A mower's engine drives its alternator by a V-belt under the deck. Design the pulley on the crankshaft. Heights are from the belt's middle plane.

- Crankshaft: 25 mm, with an 8 mm key that stands 3 mm out. Its 32 mm shoulder is 13 mm above.
- The blade's adapter, 40 mm across, bears from below at 9 mm. The blade bolt clamps the whole stack with about 25 kN.
- Belt: section Z, 10 mm wide and 6 mm high.
- The engine runs at 3,200 rpm. The alternator wants about 5,000 rpm and has a pulley of 58 mm datum diameter.
- Torque to the alternator is about 5 N m.
- The belt's housing leaves room for 120 mm diameter.
- Dust and heat; 600 a year.

The speeds ask for a datum diameter somewhat over 90 mm. A 98 mm rim puts the belt's datum line at about 94 mm and turns the alternator at some 5,150 rpm.

On that diameter a section Z groove has a 38 degree angle. It is 10 mm wide at the rim and 9 mm deep, so the 6 mm belt wedges on its flanks and never touches the floor.

The pulley is turned from 6061-T6, which is light on the crankshaft and quick to cut. The clamp load is the test: 25 kN on the ring between the bore and the 32 mm shoulder gives about 100 MPa, well under the alloy's yield.

The rim is 18 mm wide, centred on the belt. A 40 mm boss adds 4 mm on top to reach the shoulder, 22 mm in all. The keyway is broached through, and at 5 N m its flank is barely loaded.

The part in CadQuery (millimetres):

```python
"""Engine pulley, boss up. Its lower face is at z = 0, so the belt's middle plane is at z = 9."""

from math import radians, tan
import cadquery as cq

BOSS_D = 40
SHAFT_D = 25
KEY_W = 8
KEYWAY_TO = 15.8
BELT_W = 10
GROOVE_H = 9
GROOVE_ANGLE = 38
ENGINE_PULLEY_D = 98
PULLEY_W = 18
PULLEY_L = 22

d = ENGINE_PULLEY_D
angle = GROOVE_ANGLE
bore = SHAFT_D
key = KEY_W
key_to = KEYWAY_TO

r, middle, floor = d / 2, PULLEY_W / 2, BELT_W / 2 - GROOVE_H * tan(radians(angle / 2))

profile = [
    (bore / 2 + 0.5, 0),
    (r - 0.5, 0),
    (r, 0.5),
    (r, middle - BELT_W / 2),
    (r - GROOVE_H, middle - floor),
    (r - GROOVE_H, middle + floor),
    (r, middle + BELT_W / 2),
    (r, PULLEY_W - 0.5),
    (r - 0.5, PULLEY_W),
    (BOSS_D / 2, PULLEY_W),
    (BOSS_D / 2, PULLEY_L - 1),
    (BOSS_D / 2 - 1, PULLEY_L),
    (bore / 2 + 0.5, PULLEY_L),
    (bore / 2, PULLEY_L - 0.5),
    (bore / 2, 0.5),
]
keyway = cq.Workplane("XY").box(key_to, key, PULLEY_L, centered=(False, True, False))

result = (
    cq.Workplane("XZ")
    .polyline(profile)
    .close()
    .revolve(360, (0, 0, 0), (0, 1, 0))
    .cut(keyway)
)
```
